On a greenhouse robot's mast, a crossbeam joins two legs below to two camera posts above. The uprights are 30 mm slotted aluminium profile with an 8 mm slot, and each has an M8 thread 18 mm deep in its end. From the beam's middle the legs stand at ±87 mm and the posts at ±185 mm. Outboard of each post, a corner bracket with 35 mm legs braces it, screwed into a slot in the beam's top 22 mm from the post.

Each post carries up to 2 kg of hood, camera and lamp, centred about 60 mm outboard of it, and the cameras must keep their aim while the robot drives and brakes. The uprights sit flat on the beam, so no screw head may stand proud under or over them. Humid air and drips are normal, and 20 masts are built a year.

The brackets need a slot and the uprights are 30 mm profile, so the beam is sawn from the same 6063 profile. Its slots take the brackets' nuts anywhere, and the bare aluminium stands the damp.

The length follows from the brackets. A post's outer face is at 200 mm and a bracket needs 35 mm more, so the beam ends at ±235 mm and is 470 mm long.

Each upright is held by one M8 screw through the beam. The legs' screws go in from above and the posts' from below. Each passes a 9 mm hole, and its head is sunk 9 mm in a 14 mm counterbore. There it bears on the profile's core and not on the thin slot lips, which would bend and let the post lean.

A post's 2 kg hangs 98 + 60 = 158 mm outside its leg and bends the beam with only 3.1 N m.

CAD program (CadQuery, mm):

```python
"""Mast beam. The screws of the legs and posts are sunk through its lips, and bear on its core."""

import cadquery as cq

CLEAR = {3: 3.4, 4: 4.5, 5: 5.5, 6: 6.6, 8: 9.0, 10: 11}
COUNTERBORE = {3: 6.5, 4: 8, 5: 10, 8: 14}


class SLOT_30:  # 30 profile, slot 8
    side = 30
    slot = 8.2
    lip = 2.2
    room = 16.5
    room_deep = 5
    floor = 8.5
    deep = 9
    core = 6.8


LEG_X = 87
POST_X = 185
BEAM_LONG = 470
UP = (0, 0, 1)
DOWN = (0, 0, -1)


def counterbored(body, points, face, d, sunk):
    return body.copyWorkplane(cq.Workplane(face)).pushPoints(points).cboreHole(CLEAR[d], COUNTERBORE[d], sunk)


def profile(s, long):
    half = s.side / 2
    slot = [(s.slot / 2, half + 1), (s.slot / 2, half - s.lip), (s.room / 2, half - s.lip), (s.room / 2, half - s.room_deep), (s.floor / 2, half - s.deep)]
    body = (
        cq.Workplane("XY")
        .box(long, s.side, s.side)
        .edges("|X")
        .fillet(0.075 * s.side)
        .faces(">X")
        .workplane()
        .hole(s.core)
    )
    groove = (
        cq.Workplane("YZ")
        .polyline(slot[::-1] + [(-x, y) for x, y in slot])
        .close()
        .extrude(long / 2, both=True)
    )
    for angle in (0, 90, 180, 270):
        body = body.cut(groove.rotate((0, 0, 0), (1, 0, 0), angle))
    return body


s = SLOT_30
top = cq.Plane(origin=(0, 0, s.side / 2), xDir=(1, 0, 0), normal=UP)
bottom = cq.Plane(origin=(0, 0, -s.side / 2), xDir=(1, 0, 0), normal=DOWN)

beam = profile(s, BEAM_LONG)
beam = counterbored(beam, [(-LEG_X, 0), (LEG_X, 0)], top, 8, s.deep)
beam = counterbored(beam, [(-POST_X, 0), (POST_X, 0)], bottom, 8, s.deep)

result = beam
```
